Please design the shaft that turns a wheel fork from a lever high above the crop. Heights are from the underside of the fork's top plate, which is 278 mm above ground.

The plate is 10 mm thick with a 30.3 mm hole. Three bushes of 30.2 mm bore guide the shaft, at 29 to 63, 241 to 271 and 2,215 to 2,248. The lever's hub, 30.1 mm in bore, sits at 2,250 to 2,288, with an 11 mm cross bolt at 2,272; the lever above it ends at 2,296. A push-on cap closes the top.

Steering takes 25 N m, and 160 N m if the wheel jams. At 25 N m the shaft may twist 1° at most. The wheel puts up to 1,120 N sideways and 615 N lengthwise into the ground contact. The bushes run in grease inside a sealed post. Number needed: 40 a year.

Twist and bending at the foot decide this shaft.

The bushes suit a 30 mm shaft, so I take bright drawn tube, 30 × 5, which runs in them as delivered. Turning a bar 2.4 m long would be slow and gain nothing. Over the 2,262 mm from plate to bolt, 25 N m twists it by 25,000 × 2,262 / (80,000 × 63,800) = 0.011 rad, or 0.6°.

The two ground forces add up to 1,277 N, about 320 mm below the lowest bush. That is 409 N m on 2,127 mm³, or 192 MPa. S235 would leave little in hand, so it is S355.

The tube is 2,369 mm long. It stands 7 mm below the plate, which gives room for a second weld there. Both outer edges have a 1 mm chamfer, so that it enters the bushes without scraping them. The only hole is the 11 mm cross hole, reamed for the lever's bolt. The shank stays bare, since it lives in grease.

The model, in CadQuery:

```python
"""Kingpin.

The tube's foot lies on z = 0, 7 mm below the underside of the fork's top plate, here called the crown.
CROWN_Z, LEVER_Z, HUB_Z, KINGPIN_Z and SHAFT_TOP are heights above ground.
"""

import cadquery as cq

SHAFT_D, SHAFT_BORE, SHAFT_TOP, SHAFT_STUB = 30, 20, 2640, 7  # the kingpin, bright tube, left bare and packed in grease
CROWN_Z = 278
LEVER_Z = 2566
LEVER_HUB_L = 38
CROSS_BOLT = 22
CROSS_HOLE = 11
HUB_Z = LEVER_Z - LEVER_HUB_L

KINGPIN_Z = CROWN_Z - SHAFT_STUB  # the stub takes a fillet under the crown
KINGPIN_L = SHAFT_TOP - KINGPIN_Z

cross_hole = (
    cq.Workplane("XZ", origin=(0, 0, HUB_Z + CROSS_BOLT - KINGPIN_Z))
    .circle(CROSS_HOLE / 2)
    .extrude(SHAFT_D, both=True)
)

result = (
    cq.Workplane("XY")
    .circle(SHAFT_D / 2)
    .extrude(KINGPIN_L)
    .faces("|Z")
    .edges()
    .chamfer(1)
    .faces(">Z")
    .workplane()
    .hole(SHAFT_BORE)
    .cut(cross_hole)
)
```
